A robot's carrying handle is a 30 mm steel tube that lies across two rails. Each rail is the lower half of a clamp; please design the upper half. With two a robot we need 120 a year.

Put the origin 166.5 mm below the tube's axis, at the middle of the rail's 15 mm width. The rail's clamping face is 60 mm long and lies 0.8 mm below the axis. It has M4 threads 24 mm ahead of and behind the axis. The tube has a 5.2 mm hole in its top, on the rail's centre line. Something must lock into that hole from above, so that the handle can't turn, and it must come out again for repair.

Lifting puts 200 N upward on each clamp and a turning moment of 27 N m about the tube. Hands touch it, and it gets wet.

The cap copies the rail's face, 60 x 15 mm, and starts 0.8 mm above the axis. That leaves a 1.6 mm slit, so the screws squeeze the tube before the faces can meet.

Two M4 screws stand 24 mm from the axis. The slit stays open, so the cap bears only on the tube, and the screws can only pull. The turning moment adds 27 / 0.048 = 560 N to one of them and takes as much from the other; with its half of the lift the first gains about 660 N. Tightened with 1 N m, to about 1250 N each, neither goes slack. The first then carries about 1900 N, or 220 MPa, and stainless A2-70 yields at 450. Their heads are sunk 6 mm, clear of hands.

In the middle, an M5 thread runs down to the bore. A set screw in it reaches through the tube's wall as a peg and backs out with a key. The cap is 6.5 mm thick over the tube, which gives that thread its length.

6061-T6 needs no paint here. The shape is a straight profile, so it is milled from plate lying on its side, bore included, and then drilled from above. Milling leaves edges sharp, and hands touch them: all outer edges are broken by 0.5 mm.

The part in CadQuery (millimetres):

```python
"""Handle cap. The tube's axis lies along y at z = 166.5, so the origin is 166.5 mm below it."""

import cadquery as cq

SIDES = (-1, 1)
CLEAR = {3: 3.4, 4: 4.5, 5: 5.5, 6: 6.6, 8: 9, 10: 11}
COUNTERBORE = {3: 6.2, 4: 7.8, 5: 9.5, 6: 11, 8: 14.5}
RAIL_IN = 62
RAIL_OUT = 77
GRIP_Z = 166.5
GRIP_L = 60
GRIP_TOP = 188
GRIP_SLIT = 1.6
GRIP_SCREW = 24
HANDLE_D = 30
GRIP_EDGE = 0.5  # breaks the outer edges, which hands touch

half, low = (RAIL_OUT - RAIL_IN) / 2, GRIP_Z + GRIP_SLIT / 2

handle = cq.Workplane("XZ", origin=(0, 0, GRIP_Z)).circle(HANDLE_D / 2).extrude(half, both=True)

cap = (
    cq.Workplane("XY", origin=(0, 0, low))
    .box(GRIP_L, 2 * half, GRIP_TOP - low, centered=(True, True, False))
    .edges()
    .chamfer(GRIP_EDGE)
    .cut(handle)
    .faces(">Z")
    .workplane(origin=(0, 0, GRIP_TOP))
    .pushPoints([(s * GRIP_SCREW, 0) for s in SIDES])
    .cboreHole(CLEAR[4], COUNTERBORE[4], 6)
    .faces(">Z")
    .workplane(origin=(0, 0, GRIP_TOP))
    .hole(5, GRIP_TOP - GRIP_Z)
)

result = cap
```
